- Closes one flank and half the top of a slide, and carries one edge of its dust strip. Datum: middle of the mounting face; x along travel, y outward, z up.
- Base wall: outer face at y 34.5, top at z 33, M3 threads at x ±195, z 19.5.
- End pieces stand at x ±215. From each, a boss reaches in under the covers, to x -180 and x 188.5; its rib, to y 10.3, rises between the two covers to z 53.7.
- Moving carriage: a neck to y 9.5 passes up between the two covers. Below them it reaches y 24.5 at z 50, with a grease nipple to y 30.5 at z 40. Above them it starts at z 55.
- Strip: 30 mm wide, 0.1 thick, underside at z 53.7. A 2.5 x 1.2 mm magnet strip at y 13.2 holds it down.
- It must come off sideways for greasing, with the strip in place.
- Dry chips. Two per slide, 2,000 a year.

The section is the same along the whole length, so it is extruded in 6063, sawn, drilled and anodised. The two ends are alike, so the same piece turned round fits the other flank and one die is enough.

The skirt is 1.5 mm thick and lies against the base wall; the roof is 1.8 mm. The inner lip stops at y 10.8, 0.5 mm from the end pieces' ribs and 1.3 mm from the moving neck, and its underside at z 51 clears the carriage by 1 mm.

The lip is 2.7 mm thick, which leaves 1.5 mm under the magnet's groove. The magnet then lies flush with the strip's seat. The seat is sunk 0.3 mm and leaves 0.3 mm beside the strip. Since no part of the cover reaches over the strip, it draws out sideways.

At 429.4 mm it has 0.6 mm of play between the end pieces.

CAD program (build123d, mm):

```python
"""Side cover. An extrusion, drawn on the +y side; turned round it serves the other."""

from build123d import *

CLEAR = {2.5: 2.7, 3: 3.4, 4: 4.5, 5: 5.5}
BASE_L = 430
WALL_W = 69
SIDE_SCREW_X = 195
SIDE_SCREW_Z = 19.5
BODY_W, BODY_TOP, SKIRT_Z, SHOULDER_R = 72, 54, 14, 3
SIDE_L, SIDE_T = BASE_L - 0.6, (BODY_W - WALL_W) / 2
ROOF_T, LIP_Z, LIP_W, SLOT_W = 1.8, 51, 5.5, 21.6
MAGNET_W, MAGNET_T, MAGNET_Y, MAGNET_PLAY = 2.5, 1.2, 13.2, 0.15
STRIP_W = 30
STRIP_Z = 53.7
STRIP_PLAY = 0.3
UNDER = (Align.CENTER, Align.CENTER, Align.MAX)
SIDES = (-1, 1)


def across(x, way=1):
    """The plane across the travel at x, facing that way; its coordinates are (way * y, z)."""
    return Plane(origin=(x, 0, 0), x_dir=(0, way, 0), z_dir=(way, 0, 0))


def drilled(d, depth, mouth=0.0):
    """A hole down from each current location, with a chamfered mouth."""
    Cylinder(d / 2, depth, align=UNDER, mode=Mode.SUBTRACT)
    if mouth:
        Cone(d / 2, d / 2 + mouth, mouth, align=UNDER, mode=Mode.SUBTRACT)


def side_screw_places(y):
    return [Location((end * SIDE_SCREW_X, side * y, SIDE_SCREW_Z), (-90 * side, 0, 0)) for side in SIDES for end in SIDES]


def side_cover_section():
    outer, inner, seat = BODY_W / 2, WALL_W / 2, STRIP_W / 2 + STRIP_PLAY
    groove_in, groove_out, groove_z = MAGNET_Y - MAGNET_W / 2 - MAGNET_PLAY, MAGNET_Y + MAGNET_W / 2 + MAGNET_PLAY, STRIP_Z - MAGNET_T
    lip, roof = SLOT_W / 2, BODY_TOP - ROOF_T
    with BuildSketch() as section:
        Polygon((outer, SKIRT_Z), (outer, BODY_TOP), (seat, BODY_TOP), (seat, STRIP_Z), (groove_out, STRIP_Z), (groove_out, groove_z), (groove_in, groove_z), (groove_in, STRIP_Z),
                (lip, STRIP_Z), (lip, LIP_Z), (lip + LIP_W, LIP_Z), (lip + LIP_W + roof - LIP_Z, roof), (inner, roof), (inner, SKIRT_Z), align=None)
        fillet(section.vertices().sort_by_distance((outer, BODY_TOP))[0], SHOULDER_R)
        fillet(section.vertices().sort_by_distance((inner, roof))[0], SHOULDER_R - SIDE_T)
        fillet(section.vertices().group_by(Axis.Y)[0] + section.vertices().group_by(Axis.X)[0], 0.4)
    return section.sketch


with BuildPart() as cover:
    extrude(across(0) * side_cover_section(), SIDE_L / 2, both=True)
    with Locations(*side_screw_places(BODY_W / 2)[2:]):
        drilled(CLEAR[3], SIDE_T)

result = cover.part
```
